High on the mast of a driverless truck a 4 mm steel yoke carries the sensors. Between the yoke and its front sensors we need a carrier, 300 a year, for about 6 kg in all.

Heights are above the floor, distances ahead of the yoke's front face. The yoke has an opening 136 wide, from 1,748 to 1,924, through which a hand and tools reach forward. On top comes a 6 mm steel lid, underside at 1,958, 192 wide, with the lidar's axis 90 ahead. In front go two brackets, 160 and 110 wide, each held by two M4 screws 36 apart, at 1,757 and 1,867, driven from behind. Through the same front pass two lamp necks of 22 mm, pitched 30°, at ±48 and 1,819, and at 1,916 the camera's 4.5 mm lead, whose 12 mm plug ends 3 ahead of the front. Stay within 150 of the yoke.

The sensors need a flat front, a level top edge for the lid and an open back toward the hand opening. A U of sheet with two bends gives all three: 3 mm S235, laser-cut, bent and welded to yoke and lid.

It is 184 wide. That takes the 160 mm bracket, spans the opening in the yoke with room for a weld on each side, and leaves the lid 4 mm of overhang a side for its fillet. It stands 115 deep, so the lidar's axis at 90 falls inside the walls and its weight doesn't tip the lid. The height runs from 1,748, level with the opening's lower edge, to the lid at 1,958.

The front has 4.5 holes for the brackets' screws. The lamp necks pass at 30°, so their holes are 30 and not 22; the camera's lead gets 15, so that a 12 mm plug can be threaded straight through. The underside stays open.

The part in build123d (millimetres):

```python
"""Head box. z is the height above the floor; x runs aft, and the yoke's front face lies at x = -125."""

import math
from build123d import *

def sin(degrees):
    return math.sin(math.radians(degrees))


def cos(degrees):
    return math.cos(math.radians(degrees))


def tan(degrees):
    return math.tan(math.radians(degrees))


def pair(across, z=0):
    return [(i * across / 2, 0, z) for i in SIDES]


SIDES = (-1, 1)
UP = (0, 0, 1)
DOWN = (0, 0, -1)
AFT = (1, 0, 0)
CLEARANCE = {3: 3.4, 4: 4.5, 5: 5.5, 6: 6.6, 8: 9, 10: 11, 12: 13.5, 16: 17.5}
YOKE_X = -125
HEAD_T, HEAD_X, HEAD_Y, HEAD_Z, HEAD_TOP = 3, -240, 92, 1748, 1958
BLUE_LAMP_Y = 48
HEAD_PITCH = 30
SEAT_T = 4
SEAT_SCREW_DROP = 17
LAMP_SEAT, CAMERA_SEAT = (1774, 160, 36), (1884, 110, 25)  # height of the bend, width, and from the bend to the holes
SMALL_SCREWS = pair(36)


def place(at, way=UP, x=None):
    return Plane(origin=at, x_dir=x, z_dir=way).location


def path(corners):
    """Lines through corners (u, v); a third number rounds the corner, or chamfers it if negative."""
    at = Vector(corners[0][:2])
    for before, corner, after in zip(corners, corners[1:], corners[2:]):
        tip, r = Vector(corner[:2]), corner[2] if len(corner) > 2 else 0
        back, on = (Vector(before[:2]) - tip).normalized(), (Vector(after[:2]) - tip).normalized()
        half = back.get_angle(on) / 2
        setback = r / tan(half) if r > 0 else -r
        Line(at, tip + back * setback)
        at = tip + on * setback
        if r > 0:
            ThreePointArc(tip + back * setback, tip + (back + on).normalized() * (r / sin(half) - r), at)
        elif r < 0:
            Line(tip + back * setback, at)
    Line(at, corners[-1][:2])


def outline(corners, plane=Plane.XY):
    start = tuple((a + b) / 2 for a, b in zip(corners[0][:2], corners[-1][:2]))
    with BuildSketch(plane) as sketch:
        with BuildLine():
            path([start, *corners, start])
        make_face()
    return sketch.sketch


def both_v(half):
    return [*half, *[(u, -v, *rest) for u, v, *rest in half[::-1]]]


def bent(line, t, r, plane=Plane.XY):
    """Section of bent sheet: one face follows line, the metal lies to its left, r is the inside radius."""
    points = [Vector(p) for p in line]
    lefts = [Vector(0, 0, 1).cross(b - a).normalized() for a, b in zip(points, points[1:])]
    face, other = [], []
    for p, a, b in zip(points, [lefts[0], *lefts], [*lefts, lefts[-1]]):
        turn, q = a.cross(b).Z, p + (a + b) * (t / (1 + a.dot(b)))
        radii = (0, 0) if abs(turn) < 1e-9 else (r + t, r) if turn > 0 else (r, r + t)
        face.append((p.X, p.Y, radii[0]))
        other.append((q.X, q.Y, radii[1]))
    return outline(face + other[::-1], plane)


def spots(points, way):
    return Locations(*[p if isinstance(p, Location) else place(p, way, AFT if way in (UP, DOWN) else None) for p in points])


def pegs(points, d, length, way=UP, mode=Mode.ADD):
    with spots(points, way):
        Cylinder(d / 2, length, align=(Align.CENTER, Align.CENTER, Align.MIN), mode=mode)


def holes(points, d, depth, way=UP):
    pegs(points, d, depth, way, Mode.SUBTRACT)


SEAT_SCREWS = [(y, seat[0] - SEAT_SCREW_DROP) for seat in (LAMP_SEAT, CAMERA_SEAT) for y, _, _ in SMALL_SCREWS]

def behind(seat):
    """Height at which the axis of a pitched lamp or camera passes the box's front."""
    return seat[0] + seat[2] / cos(HEAD_PITCH) + (SEAT_T + HEAD_T / 2) * tan(HEAD_PITCH)

with BuildPart() as box:
    extrude(bent(both_v([(YOKE_X, HEAD_Y), (HEAD_X, HEAD_Y)]), HEAD_T, 5, Plane.XY.offset(HEAD_Z)), HEAD_TOP - HEAD_Z)
    holes([(HEAD_X, y, z) for y, z in SEAT_SCREWS], CLEARANCE[4], HEAD_T, AFT)
    holes([(HEAD_X, side * BLUE_LAMP_Y, behind(LAMP_SEAT)) for side in SIDES], 30, HEAD_T, AFT)
    holes([(HEAD_X, 0, behind(CAMERA_SEAT))], 15, HEAD_T, AFT)

result = box.part
```
